A cable bundle passes through milled slots in two aluminium castings at a robot's elbow, and the slots' edges would cut its sheaths. Design one liner for both. Each slot is 22 mm wide with round ends, whose centres stand 19.8 mm apart, and is milled 15 mm deep from the casting's flat face, mostly through a wall only 6 or 7 mm thick. At one slot a cover closes over that face on a gasket squeezed to 0.8 mm, and the cover's cast rim comes within 12 mm of the slot's middle line. The bundle is 16.2 mm across; at one slot a 3 mm earth lead runs beside it. It is pulled through at assembly and again at service, and comes in at a slant. Clips nearby hold it in use, so there is only light rubbing. The air there is clean and dry. Two go into each robot, 600 a year.

This liner only has to be smooth, thin and shaped like the slot. At 600 a year I print it in PA12, which needs no mould and doesn't cut a sheath. It comes out of the printer grainy, so it is vapour-smoothed before it is glued in.

The shank is 21.7 mm wide, 0.15 mm clear of the slot all round, and is glued in. It is 14 mm long, 1 mm short of the milled depth, so it stands 7 or 8 mm out behind the thin wall and keeps the slanting bundle off its edge. Its wall is 1.35 mm, which leaves an opening of 19 × 38.8 mm: room for the bundle at a slant, with the earth lead beside it.

A flange, 0.6 mm thick and 1 mm wider than the slot all round, stops the liner at the face and covers the slot's edge. The slot under the cover sets its thickness: the flange ends 12 mm from the slot's middle line, where the cover's rim begins. At 1 mm thick it would stand 0.2 mm higher than the squeezed gasket, and a rim cast a little tight would rest on the flange and not on the gasket. At 0.6 mm it stays 0.2 mm below the rim. The opening's edges are rounded to 1 mm at both ends, because the bundle is pulled both ways.

The part in OpenSCAD (millimetres):

```openscad
// Port liner. The casting's flat face is z = 0, with the flange above it; x and y are measured from the elbow's axis.

$fn = 96;
eps = 0.01;

PORT_ENDS = [[-36, -92], [-30.5, -73]];  // the harness's two milled ports, in the arm's wall and in the belt case
PORT_RADIUS = 11;
LINER_LENGTH = 14;  // a nylon liner with round mouths is glued into each
LINER_WALL = 1.5;
LINER_FLANGE = 1;
LINER_PLAY = 0.15;
LINER_FLANGE_THICK = 0.6;  // stays below the cover's rim, which a squeezed gasket holds 0.8 off the face; LINER_FLANGE is the flange's width and the mouths' rounding

port_run = PORT_ENDS[1] - PORT_ENDS[0];
port_angle = atan2(port_run.y, port_run.x);
port_length = norm(port_run);

// A slot along x between two centres, the first at the origin.
module obround(radius) {
    hull()
        for (x = [0, port_length])
            translate([x, 0]) circle(radius);
}

// The bore with its round mouths, as [distance from the slot's centre line, z].
bore_radius = PORT_RADIUS - LINER_WALL;
mouth_radius = bore_radius + LINER_FLANGE;
bore_side = concat(
    [[mouth_radius, -LINER_LENGTH - eps]],
    [for (a = [270 : -360 / $fn : 180])
        [mouth_radius, -LINER_LENGTH + LINER_FLANGE] + LINER_FLANGE * [cos(a), sin(a)]],
    [for (a = [180 : -360 / $fn : 90])
        [mouth_radius, LINER_FLANGE_THICK - LINER_FLANGE] + LINER_FLANGE * [cos(a), sin(a)]],
    [[mouth_radius, LINER_FLANGE_THICK + eps]]
);

module bore() {
    // round ends
    for (x = [0, port_length])
        translate([x, 0, 0])
            rotate_extrude()
                polygon(concat(
                    [[0, -LINER_LENGTH - eps]],
                    bore_side,
                    [[0, LINER_FLANGE_THICK + eps]]
                ));

    // straight run between them
    rotate([90, 0, 90])
        linear_extrude(port_length)
            polygon(concat(
                bore_side,
                [for (i = [len(bore_side) - 1 : -1 : 0]) [-bore_side[i].x, bore_side[i].y]]
            ));
}

module liner() {
    difference() {
        union() {
            translate([0, 0, -LINER_LENGTH])
                linear_extrude(LINER_LENGTH + eps)
                    obround(PORT_RADIUS - LINER_PLAY);
            linear_extrude(LINER_FLANGE_THICK)
                obround(PORT_RADIUS + LINER_FLANGE);
        }
        bore();
    }
}

translate(concat(PORT_ENDS[0], [0]))
    rotate([0, 0, port_angle])
        liner();
```
